- Holds the outer end of a drone's tail fin to shape, and gives the tip cap a face to be glued to.
- Datum: the fin's leading edge at this station, on the chord line. The section is symmetric: 188 mm chord, about 16 mm thick, with 0.9 mm skins glued on both sides.
- A foam strip fills the leading edge back to 8.3 mm.
- A 10 mm carbon spar passes through at 63 back. It is fixed at the fin's root only. The skins grow with heat, so this part must slide on it by up to 2 mm.
- A 3 mm rear spar plate stands at 78.7 to 81.7 back and can be slotted.
- The tip cap is turned into line by a 3 mm pin at 25 back.
- Air load from the tip: about 3 N.
- Two per aircraft, 300 a year.

With only 3 N to carry, this rib is there for shape. It is laser-cut from 3 mm birch plywood, to the skin's inner surface less 0.15 mm of glue.

The spar's hole is 10.2 mm, so the rib slides along the tube as the skins grow. The section is thin here: less than 2 mm of wood is left above and below the hole. That is enough because the skins are glued to both edges and bridge it.

At the back, a tab 6 mm high goes through the rear spar plate and sets the rib's height while the glue cures. At the front the rib stops just short of the foam strip. The pin's hole is 3.0 mm with no play, since the pin and the spar's end together set the tip cap's angle.

The part in FreeCAD (millimetres):

```python
"""Fin tip rib. The fin's leading edge lies at y = -900, z = 0, and back is toward -y; x = 0 is the middle of the plywood."""

import math

import FreeCAD as App
import Part
from FreeCAD import Vector

BOND = 0.15  # glue line at a skin
BUTT = 0.08  # half the glue line where two skins meet
PLY = 3
PLAY = 0.2  # of a slot over its tab, and of a hole over a tube
FIN_DOWEL_Y = -925
FIN_ROOT = 62
FIN_END = 475
FIN_HINGE_Y, FIN_TRAIL_Y = -985, -1088
FIN_LEADING = [(FIN_ROOT, -806), (FIN_END, -900)]
FIN_THICK, FIN_AT_HINGE, FIN_SKIN = 0.045, 7, 0.9
FIN_TUBES = (-858, -963)
FIN_TUBE = (10, 8)
KNUCKLE = 3.3
RIB_TAB = 6
NOSE_BACK, NOSE_RIDGE = 8, 0.3


def spaced(start, end, count):
    return [start + (end - start) * k / (count - 1) for k in range(count)]


def curve(points):
    """A spline through these points, with even parameters."""
    spline = Part.BSplineCurve()
    spline.interpolate(Points=points, Parameters=[float(k) for k in range(len(points))])
    return spline.toShape()


def foil(s):
    """Half thickness of a four-digit aerofoil at share s of its chord; 1 at the crown."""
    return 2.969 * math.sqrt(s) - 1.26 * s - 3.516 * s**2 + 2.843 * s**3 - 1.015 * s**4


def flank(lead, hinge, trail, thick, at_hinge, depth, stop, count=15):
    """(y, height) along one side of an aerofoil from its nose to stop, that deep under the skin."""
    chord = lead - trail
    knee = (lead - hinge) / chord

    def point(u):
        s = u * u
        return Vector(lead - s * chord, math.copysign(thick * chord * foil(s), u) + (at_hinge - thick * chord * foil(knee)) * (s / knee) ** 2, 0)

    points = []
    for u in spaced(0, math.sqrt((lead - stop) / chord), count):
        way = (point(u + 1e-4) - point(u - 1e-4)).normalize()
        points.append(point(u) + Vector(-way.y, way.x, 0) * depth)
    points[-1] = points[-1] + way * ((stop - points[-1].x) / way.x)
    return [(p.x, p.y if k else 0) for k, p in enumerate(points)]


lead = FIN_LEADING[-1][1]
back = FIN_HINGE_Y + KNUCKLE + PLY
side = flank(lead, FIN_HINGE_Y, FIN_TRAIL_Y, FIN_THICK, FIN_AT_HINGE, FIN_SKIN + BOND, back)
upper = [Vector(0, y, z) for y, z in side]
lower = [Vector(0, y, -z) for y, z in reversed(side)]
outline = Part.Face(Part.Wire([curve(upper), Part.makeLine(upper[-1], lower[0]), curve(lower)]))

# A rib from the nose strip to the rear spar, which its tab goes through
plate = outline.extrude(Vector(PLY / 2, 0, 0)).fuse(outline.extrude(Vector(-PLY / 2, 0, 0)))
nose = Part.makeBox(PLY + 2, 20, 60, Vector(-PLY / 2 - 1, lead - NOSE_BACK - NOSE_RIDGE - BUTT, -30))
tab = Part.makeBox(PLY, 2 * PLY, RIB_TAB, Vector(-PLY / 2, back - PLY, -RIB_TAB / 2))
rib = plate.cut(nose).fuse(tab).removeSplitter()

for d, y in [(FIN_TUBE[0] + PLAY, FIN_TUBES[1]), (3, FIN_DOWEL_Y)]:
    rib = rib.cut(Part.makeCylinder(d / 2, PLY + 2, Vector(-PLY / 2 - 1, y, 0), Vector(1, 0, 0)))

result = rib
Part.show(result)
```
